Each arm of a quadcopter carries its motor's three phases through a blind-mating connector. Design the body-side housing; 8,000 are needed yearly.

Positions are from the arm's axis, x outward.
- It mounts on a metal face at x = −4.5, which has a recess 16.2 mm across and 1 mm deep, and two 1.8 mm pilot holes at z = ±11.5.
- The arm's plug is 13.7 mm round with a flat at y = 5.3. Its face stops at x = −14.5, and it floats 0.25 mm.
- Three bought male pins sit at (y, z) = (−3.46, 0) and (1.73, ±3). Each has a 4 mm shank, 7 mm of it ahead of a collar 5 mm across and 2.5 long. The tips belong at x = −8.
- Electrical duty: 25.2 V, 34 A steady, 72 A peak.
- A plug turned over must stop before any contact touches.

The housing must insulate, guide and refuse a wrong plug. Moulded PA6 does all three in one piece.

The shroud's room is 14.1 mm across at its mouth, with a flat at 5.5, so the floating plug enters with 0.2 mm to spare all round. A plug turned over brings its 6.85 mm round side against that flat and stops at the mouth. The pin tips lie 4.5 mm deeper, out of reach.

The floor is at x = −15, half a millimetre behind the plug's face. Each collar presses into a 4.92 mm pocket and rests on a 1 mm floor, which takes the push of mating. About 1.1 mm of nylon separates the pockets.

A 16 mm spigot centres the housing in the recess. A 2 mm flange, only 5.4 mm wide, reaches the two screws. The walls are drafted for the mould.

The model, in build123d:

```python
"""Arm socket. Screwed to the metal face at x = -4.5"""

import math
from build123d import *

DRAFT = 0.6
SOCKET_BORE = 14
WALL_T = 9
SEAT_DEPTH = 1
EAR_Z, EAR_D, EAR_T, EAR_HOLE = 11.5, 5.4, 2, 2.4  # the arm socket's flange
ARM_PLUG_FLAT = 5.3
BULLET_PITCH = 6
BULLET_D = 4
BULLET_SEAT = 4.92
BULLET_COLLAR = 2.5
CONTACT_WALL = 1
SHROUD_D = 16
SHROUD_FLOOR = -15
BULLET_R = BULLET_PITCH / math.sqrt(3)
SOCKET_BACK = SHROUD_FLOOR - BULLET_COLLAR - CONTACT_WALL


def flatted(diameter, flat):
    """The connector's section: round, with a flat on the part's +y side."""
    with BuildSketch() as section:
        Circle(diameter / 2)
        split(bisect_by=Plane.YZ.offset(flat), keep=Keep.BOTTOM)
    return section.sketch


def shroud_room():
    """The plug's flat must pass the shroud's before the contacts meet."""
    mouth = SEAT_DEPTH - WALL_T / 2
    with BuildPart() as room:
        with BuildSketch(Plane.YZ.offset(mouth)):
            add(flatted(SOCKET_BORE + 0.1, ARM_PLUG_FLAT + 0.2))
        extrude(amount=mouth - SHROUD_FLOOR, dir=(-1, 0, 0), taper=DRAFT)
        with BuildSketch(Plane.YZ.offset(mouth - 0.3)):  # lead-in
            add(flatted(SOCKET_BORE + 0.08, ARM_PLUG_FLAT + 0.19))
        extrude(amount=0.3, dir=(1, 0, 0), taper=-45)
        for diameter, depth in ((BULLET_SEAT, BULLET_COLLAR), (BULLET_D + 0.1, SHROUD_FLOOR - SOCKET_BACK)):
            with BuildSketch(Plane.YZ.offset(SHROUD_FLOOR)):
                with PolarLocations(BULLET_R, 3, 180):
                    Circle(diameter / 2)
            extrude(amount=-depth)
    return room.part


face = Plane.YZ.offset(-WALL_T / 2)
with BuildPart() as socket:
    with BuildSketch(face) as shroud:
        add(flatted(SHROUD_D, ARM_PLUG_FLAT + 1.4))
    extrude(amount=-WALL_T / 2 - SOCKET_BACK, dir=(-1, 0, 0), taper=1)
    extrude(shroud.sketch, amount=SEAT_DEPTH, dir=(1, 0, 0))
    with BuildSketch(face):
        SlotCenterToCenter(2 * EAR_Z, EAR_D, rotation=90)
        with Locations((0, EAR_Z), (0, -EAR_Z)):
            Circle(EAR_HOLE / 2, mode=Mode.SUBTRACT)
    extrude(amount=EAR_T, dir=(-1, 0, 0), taper=1)
    add(shroud_room(), mode=Mode.SUBTRACT)

result = socket.part
```
